In the spring balancer of a robot arm, this rod joins a piston inside the can to an eye outside it, and pulls with 17.7 to 30.9 kN over a stroke of 195 mm each time the arm swings. The piston's seat and the eye's flat face are 488 mm apart; between them the rod slides through a 48 mm hole in the can's lid, in a greased bronze guide and a wiper that are both bored to suit it. The lid goes on over the rod's eye end with guide and wiper already in it, and with the rod fully in, the eye's face stands 15 mm outside the wiper. The eye is tightened with 400 N m while the rod is held from outside, weld dust settles on the exposed length, and the yearly need is 1,500.

The rod needs a hard, smooth, rust-proof surface for guide and wiper. Ground and chromed shafting is sold with exactly that, so I only saw it to 488 mm and work the ends. The 44.45 mm size is a stock one and passes the 48 mm hole with 1.8 mm all round.

Strength is no issue in the shank: 30.9 kN over 1,552 mm² is 20 MPa. The joints decide. Each end has an M20 thread, 36 mm deep, for a screw through the piston and a stud into the eye. On the thread's 245 mm² the pull gives 126 MPa.

Two flats, 41 mm across and 14 mm long, are milled at the eye's end. They take a standard spanner against the 400 N m, and no tool has to grip the chromed running surface. With the rod fully in, they end 1 mm short of the wiper.

Sharp edges at the eye's end would cut the wiper's lip as the lid goes on. So that end has a 2 mm chamfer, down to 40.45 mm across; 1.5 mm would stop at 41.45 mm and leave each flat a sharp corner on the end's face. The shoulders of the flats have a 0.5 mm radius. That one runs out 14.5 mm from the eye's face, still short of the wiper; a 1 mm radius would reach it. The long edges of the flats are blunt, at 157°, and are only deburred.

The model, in FreeCAD:

```python
"""Balancer rod."""

import math
import FreeCAD as App
import Part
from FreeCAD import Vector

DRILL_POINT = 140
PITCH = 2.5
TAP_DRILL = 17.5

ROD_D = 44.45
EYE_SHANK = 72
ROD_FLATS = (41, 14)
END_CHAMFER, FLAT_ROUND = 2, 0.5  # of the eye's end and the flats' shoulders, which the wiper's lip passes
ROD_LENGTH = 564 - EYE_SHANK - 4
CORE_R, CORE_TOP = ROD_D / 2 + 0.01, ROD_LENGTH - ROD_FLATS[1]  # a hair wider than the rod, for a clean cut


def tapped_hole(start, way, d, depth):
    """Cutter for a tapped hole; depth is that of the full thread."""
    deep = depth + 2 * PITCH
    point = TAP_DRILL / 2 / math.tan(math.radians(DRILL_POINT / 2))
    thread = Part.makeCylinder(d / 2, depth, start, way)
    drill = Part.makeCylinder(TAP_DRILL / 2, deep, start, way)
    tip = Part.makeCone(TAP_DRILL / 2, 0, point, start + way * deep, way)
    return thread.multiFuse([drill, tip]).removeSplitter()


def top_edges(shape, z):
    return [e for e in shape.Edges if abs(e.BoundBox.ZMin - z) < 1e-3 and abs(e.BoundBox.ZMax - z) < 1e-3]


# The flats' cutters reach 1 mm below the shoulders,
# and a core with a round rim is taken out of them: it leaves the shoulders round
core = Part.makeCylinder(CORE_R, 5, Vector(0, 0, CORE_TOP - 5))
core = core.makeFillet(FLAT_ROUND, top_edges(core, CORE_TOP))
flats = [
    Part.makeBox(2, 40, 2 * (ROD_FLATS[1] + 1), Vector(x, -20, CORE_TOP - 1)).cut(core)
    for x in (ROD_FLATS[0] / 2, -ROD_FLATS[0] / 2 - 2)
]

rod = Part.makeCylinder(ROD_D / 2, ROD_LENGTH)
rod = rod.makeChamfer(END_CHAMFER, top_edges(rod, ROD_LENGTH))
for flat in flats:
    rod = rod.cut(flat)

rod = rod.cut(tapped_hole(Vector(0, 0, 0), Vector(0, 0, 1), 20, 36))  # piston thread
rod = rod.cut(tapped_hole(Vector(0, 0, ROD_LENGTH), Vector(0, 0, -1), 20, 36))  # stud thread

result = rod
Part.show(result)
```
